- The bending spine of a soft gripper finger: its only bearing, and the face that touches the fruit.
- Datum: mid-plane of a 3 mm clamping gap, 9 mm below the lower screw; x outward, z up.
- Clamp: 30 mm wide, flat from z = 4 to 24; M5 screws at z = 9 and 19; 3 mm pegs at y = ±10, z = 14.
- Pouch strip: zigzag film with 22 pouch leaves at 2.5 mm pitch, the first at z = -2.55, and a dry leaf folded over each end, the upper one at z = -1.3. Its spare edge can be buried; the welds begin 4 mm outside the spine's mid-plane, and the electrodes, at up to 7 kV, 5 mm outside it.
- Ten thin plates between the leaves also need holding.
- Fingertip wedge: below the last leaf, 26.5 mm long, narrowing from 30 to 10 mm. Its inner side lies 0.5 mm inward of the spine's bent mid-plane, which at the last leaf stands at x = -5.0, z = -55.9 and leans 12.75° inward while the finger holds the fruit.
- Motion: the tip turns from 31° outward to 43° inward.
- Pull: up to 3.6 N along the finger, of which 0.59 N is the load and the rest answers the pouches' push.
- 20 a year; touches soft fruit.

A spine that bends through 74° and grips film only 30 µm thick is best cast round that film. Silicone of Shore 30A goes in one pour round the strip, the plates and the fingertip, so none of them is glued on later. Film and plates are polyester, to which silicone does not bond by itself, and their buried edges are smooth: they must be coated with a silicone primer before the pour, or they pull out.

It is 3 mm thick and 30 mm wide, cast with a 15° inward bend. Opening from there turns it 44° over 55 mm, which strains its faces by only 1.5 × 0.77 / 55 = 2%. At each pouch leaf a ridge 1.6 mm high climbs the film. The film is held from 0.5 to 3.1 mm outside the mid-plane and stays clear of the welds at 4 mm.

Under the fingertip it runs on as a 1 mm skin, so the gripping face has no seam. Four ribs, 0.25 mm high, cross the pad near its end. The peg holes are 2.95 mm, tight enough to hold the root while its screws go in.

The part in CadQuery (millimetres):

```python
"""Backbone. One casting from the clamped root to under the fingertip; a ridge climbs the skirt of each pouch, and four fine ribs cross the pad."""

import math
import cadquery as cq

PLAY = 0.2
CLEAR = {2: 2.4, 3: 3.4, 5: 5.5}
FINGER_W = 30
PILOT_PEG_D = 3
PILOT_PEG_Y = 10
PILOT_PEG_Z = 14
PILOT_PEG_GRIP = 0.05  # the soft root holds on them while its screws go in
MOUNT_H = 24
HEEL = (7, 4)
FINGER_SCREW_Z = (9, 19)
BACKBONE_T, ROOT_PROUD, ROOT_FREE = 3, 1.5, 1.3
POUCHES, POUCH_PITCH = 22, 2.5
RIDGE_H, RIDGE_FOOT, RIDGE_TOP = 1.6, 2, 1.4
ROOT_LEAN, FINGER_BEND = -2.25, 15  # degrees inward while it holds the berry
FILM_T = 0.015
SKIRT_X = 0.5
FOLD_Y, FOLD_R = 13.2, 0.75  # a fold is two quarter turns and a web, which widens outward with the finger's bow
END_LEAF_Y = 5  # a dry leaf is folded over each end, so that the way through air from pole to pole is 13 mm or more
WELD_X = (4, 26.5)
INK_MARGIN = 1  # inside the welds
ELECTRODE_X = (WELD_X[0] + INK_MARGIN, 15.5)
SEPARATOR_T, SEPARATOR_X, SEPARATOR_Y = 0.1, 28.5, (-12, 14)
SEPARATOR_FOOT_Y = -13.9  # its foot seats in the bottom of a fold
TAB_NECK, TAB_HEAD, TAB_HEAD_L = 1.5, 3, 0.9
HOOKS = {-1: range(3, POUCHES, 4), 1: range(4, POUCHES, 4)}  # for each side, the pouches above each separator
BAND_X = 7
BAND_Y = 14.2
BAND_T = 1
TIP_L = 26.5
TIP_END_W = 10
TIP_NOTCH = (5.5, 4.5)
TIP_SKIN, TIP_END_R = 1, 0.7  # the backbone's silicone runs on under the fingertip, so that the gripping face has no seam
GRIP_RIBS, GRIP_PITCH, GRIP_R, GRIP_H = 4, 1.8, 0.6, 0.25
FACE_X = BACKBONE_T / 2
SKIN_X = TIP_SKIN - FACE_X
TAB_Y = BAND_Y + BAND_T + PLAY
BEND_R = POUCHES * POUCH_PITCH / math.radians(FINGER_BEND)


def station(s):
    """The backbone's cross-section s pouches from the root; z points to the root."""
    root = cq.Location((0, 0, -ROOT_FREE), (0, 1, 0), ROOT_LEAN)
    bend = cq.Location((-BEND_R, 0, 0), (0, 1, 0), FINGER_BEND * s / POUCHES)
    return root * bend * cq.Location((BEND_R, 0, 0))


def side_view(place, x, z=0):
    point = (place * cq.Location((x, 0, z))).toTuple()[0]
    return point[0], point[2]


TIP_PLACE = station(POUCHES)
LEAVES = [k + 0.5 for k in range(POUCHES)]
SEPARATORS = [station(s) * cq.Location((0, 0, 0), (1, 0, 0), 90 - 90 * side) for side, hooks in HOOKS.items() for s in hooks]


def side_plane(y=FINGER_W / 2):
    """The side view's plane at y; it extrudes toward -y."""
    return cq.Workplane("XZ", origin=(0, y, 0))


def band(depth, y0, y1, thickness):
    """A straight length of film, or a plate's foot."""
    return cq.Workplane("XY", origin=(depth[0], y0, 0)).box(depth[1] - depth[0], y1 - y0, thickness, centered=(False, False, True))


def fold_side(s):
    """The side of the fold that follows the leaf at s."""
    return 1 if s % 2 == 0.5 else -1


def fold(s0, s1, depth):
    """Half a turn from the leaf at s0 to the leaf at s1."""
    side, radius = fold_side(s0), (s1 - s0) * FOLD_R
    pieces = []
    for s, way in ((s0, 1), (s1, -1)):
        turn = (
            cq.Workplane("XZ", origin=(sum(depth) / 2, side * FOLD_Y, 0))
            .rect(depth[1] - depth[0], 2 * FILM_T)
            .revolve(90, (0, -way * radius), (-side * way, -way * radius))
        )
        pieces.append(turn.val().moved(station(s)))
    corners = [side_view(station(s0), x, -radius) for x in depth[::-1]] + [side_view(station(s1), x, radius) for x in depth]
    web = side_plane(side * (FOLD_Y + radius) + FILM_T).polyline(corners).close().extrude(2 * FILM_T)
    return [*pieces, web.val()]


def strip_skirt():
    """The strip's edge, round which the backbone is cast: the leaves, a dry one at each end, and the folds."""
    depth, stops = (SKIRT_X, ELECTRODE_X[0]), [0, *LEAVES, POUCHES]
    leaf = band(depth, -FOLD_Y, FOLD_Y, 2 * FILM_T).val()
    end_leaf = band(depth, -FOLD_Y, END_LEAF_Y, 2 * FILM_T).val()
    pieces = [leaf.moved(station(s)) for s in LEAVES] + [end_leaf.moved(station(s)) for s in (0, POUCHES)]
    for s0, s1 in zip(stops, stops[1:]):
        pieces += fold(s0, s1, depth)
    return cq.Workplane("XY").newObject(pieces).combine()


def make_separator():
    y0, y1 = SEPARATOR_Y
    plate = band((SKIRT_X, SEPARATOR_X), y0, y1, SEPARATOR_T).edges("|Z").fillet(0.8)
    foot = band((SKIRT_X, ELECTRODE_X[0]), SEPARATOR_FOOT_Y, 0, SEPARATOR_T)
    neck = band((BAND_X - TAB_NECK / 2, BAND_X + TAB_NECK / 2), y1, TAB_Y, SEPARATOR_T)
    head = band((BAND_X - TAB_HEAD / 2, BAND_X + TAB_HEAD / 2), TAB_Y, TAB_Y + TAB_HEAD_L, SEPARATOR_T).edges("|Z").fillet(0.3)
    return plate.union(foot).union(neck).union(head)


top, wedge_x = MOUNT_H + ROOT_PROUD, FACE_X + RIDGE_H
inside, outside = ([side_view(station(s), x) for s in (0, POUCHES / 2, POUCHES)] for x in (-FACE_X, FACE_X))

tip_taper = (
    cq.Workplane("YZ", origin=(-BACKBONE_T, 0, 0))
    .polyline([(-FINGER_W / 2, 0), (-TIP_END_W / 2, -TIP_L), (TIP_END_W / 2, -TIP_L), (FINGER_W / 2, 0)])
    .close()
    .extrude(2 * BACKBONE_T)
)
grip_ribs = (
    side_plane()
    .pushPoints([(GRIP_R - GRIP_H - FACE_X, (n + 1) * GRIP_PITCH - TIP_L) for n in range(GRIP_RIBS)])
    .circle(GRIP_R)
    .extrude(FINGER_W)
)
tail = (
    side_plane()
    .polyline([(-FACE_X, 0), (-FACE_X, -TIP_L), (SKIN_X, -TIP_L), (SKIN_X, -TIP_NOTCH[1]), (FACE_X, -TIP_NOTCH[1]), (FACE_X, 0)])
    .close()
    .extrude(FINGER_W)
    .edges("<X and <Z")
    .fillet(TIP_END_R)
    .union(grip_ribs)
    .intersect(tip_taper)
)

backbone = (
    side_plane()
    .moveTo(*inside[0])
    .threePointArc(inside[1], inside[2])
    .lineTo(*outside[2])
    .threePointArc(outside[1], outside[0])
    .polyline(
        [
            side_view(station(0), wedge_x),
            (wedge_x, HEEL[1] * (1 - RIDGE_H / HEEL[0])),
            (FACE_X, HEEL[1]),
            (FACE_X, top),
            (-FACE_X, top),
            (-FACE_X, 0),
        ],
        includeCurrent=True,
    )
    .close()
    .extrude(FINGER_W)
)

ridge = [(FACE_X - PLAY, -RIDGE_FOOT / 2), (wedge_x, -RIDGE_TOP / 2), (wedge_x, RIDGE_TOP / 2), (FACE_X - PLAY, RIDGE_FOOT / 2)]
ridges = side_plane()
for s in LEAVES:
    ridges = ridges.polyline([side_view(station(s), x, z) for x, z in ridge]).close()
backbone = backbone.union(ridges.extrude(FINGER_W)).union(cq.Workplane(obj=tail.val().moved(TIP_PLACE)))

root_plane = cq.Workplane("YZ", origin=(-BACKBONE_T, 0, 0))
screw_holes = root_plane.pushPoints([(0, z) for z in FINGER_SCREW_Z]).circle(CLEAR[5] / 2).extrude(2 * BACKBONE_T)
peg_holes = (
    cq.Workplane("YZ", origin=(-BACKBONE_T, 0, 0))
    .pushPoints([(side * PILOT_PEG_Y, PILOT_PEG_Z) for side in (1, -1)])
    .circle((PILOT_PEG_D - PILOT_PEG_GRIP) / 2)
    .extrude(2 * BACKBONE_T)
)
backbone = backbone.cut(screw_holes).cut(peg_holes).cut(strip_skirt())

separator = make_separator().val()
for place in SEPARATORS:
    backbone = backbone.cut(cq.Workplane(obj=separator.moved(place)))

result = backbone
```
